- One knob must raise both ends of a gantry frame equally. This part carries its turn to two pinions.
- Datum: outer face of the front bar, distances rearward. The rear bar's outer face is at 573 mm.
- Plain bushes of 6.06 mm bore sit in both bars; the rear one's flange ends at 575.
- Knob hub: 6.03 mm bore, from −2.9 to −20.9, with a 2 mm cross hole at −10.9.
- Pinion hubs: 6.03 mm bore, 2 mm cross holes at 30.5 and 542.5. Pitch radius 8 mm; both sets of teeth must line up.
- A spring pushes a washer rearward with 71 N. The washer's rear face is at 43.1 and must be held there.
- Each pinion carries 0.19 N m of weight while the frame's moving bridge is midway; with the bridge parked at the rear, the rear pinion carries 0.25 N m. The rear end may lag by 0.2 mm at most. A forced knob gives 3 N m.
- A moving tube passes 6.3 mm below the axis.
- 400 a year, lab air.

The bought knob and bushes suggest 6 mm, so I check that it is stiff enough. Over the 512 mm between the pinions, the rear one's 0.25 N m twists the shaft by 250 × 512 / (77,000 × 127) = 0.013 rad, or 0.10 mm at the pitch radius. It sags 0.25 mm under its own weight, which leaves about 3 mm above the passing tube.

Stainless 304 bar is cut to 595.9 mm, ground for the bushes, and chamfered by 0.5 mm to thread through them.

Four 2 mm holes go across it for spring pins, at 9, 50.4, 64 and 562.4 mm from the front end: knob, front pinion, spring washer and rear pinion. They are drilled in one jig, all in one plane, because that is what lines up the teeth. The third pin stands directly behind the washer and takes the 71 N.

At a hole about 30 mm³ of torsional section is left, so 3 N m gives 100 MPa.

CAD program (FreeCAD, mm):

```python
"""Lift shaft. z counts rearward from its front end, which lies 19.9 in front of the front bar's outer face.
The names with Y, and those of the bars' faces and the shaft's ends, count rearward from midway between the bars."""

import FreeCAD as App
import Part
from FreeCAD import Vector

LEAD = 0.5
POST_Y = 274
PINION_FACE = 8
LIFT_HUB = 18
HUB_HOLE = 4
LIFT_D = 6
BAR = 25
BAR_INNER, BAR_OUTER = POST_Y - BAR / 2, POST_Y + BAR / 2
KNOB_BORE = 18
KNOB_PIN = 8
CORK_T = 3
CORK_GIVE = 0.1
BUSH_FLANGE = 2
KNOB_Y = -BAR_OUTER - CORK_T + CORK_GIVE
SPRING_L = 14
THRUST_WASHER, SHIM, SPRING_WASHER = (26, 14, 1.5), (20, 14, 1), (18, 6.4, 1.6)
SPRING_Y = -BAR_INNER + THRUST_WASHER[2] + SHIM[2]
SHAFT_FRONT, SHAFT_REAR = KNOB_Y - KNOB_BORE + 1, BAR_OUTER + BUSH_FLANGE + 1
CROSS_PIN_D = 2
HUB_PIN_Y = POST_Y - PINION_FACE / 2 - LIFT_HUB + HUB_HOLE
CROSS_PINS_Y = (KNOB_Y - KNOB_PIN, -HUB_PIN_Y, HUB_PIN_Y, SPRING_Y + SPRING_L + SPRING_WASHER[2] + CROSS_PIN_D / 2)  # in the knob, in both pinions and behind the spring
X, Z = Vector(1, 0, 0), Vector(0, 0, 1)


def turned(profile):
    """Revolves (radius, length) points about the z axis."""
    points = [Vector(0, r, z) for r, z in profile]
    section = Part.Face(Part.makePolygon(points + points[:1]))
    return section.revolve(Vector(0, 0, 0), Z, 360)


def bar(d, length):
    return turned([(0, 0), (d / 2 - LEAD, 0), (d / 2, LEAD), (d / 2, length - LEAD), (d / 2 - LEAD, length), (0, length)])


SHAFT_L = SHAFT_REAR - SHAFT_FRONT

shaft = bar(LIFT_D, SHAFT_L)
for y in CROSS_PINS_Y:
    shaft = shaft.cut(Part.makeCylinder(CROSS_PIN_D / 2, 2 * LIFT_D, Vector(-LIFT_D, 0, y - SHAFT_FRONT), X))

result = shaft
Part.show(result)
```
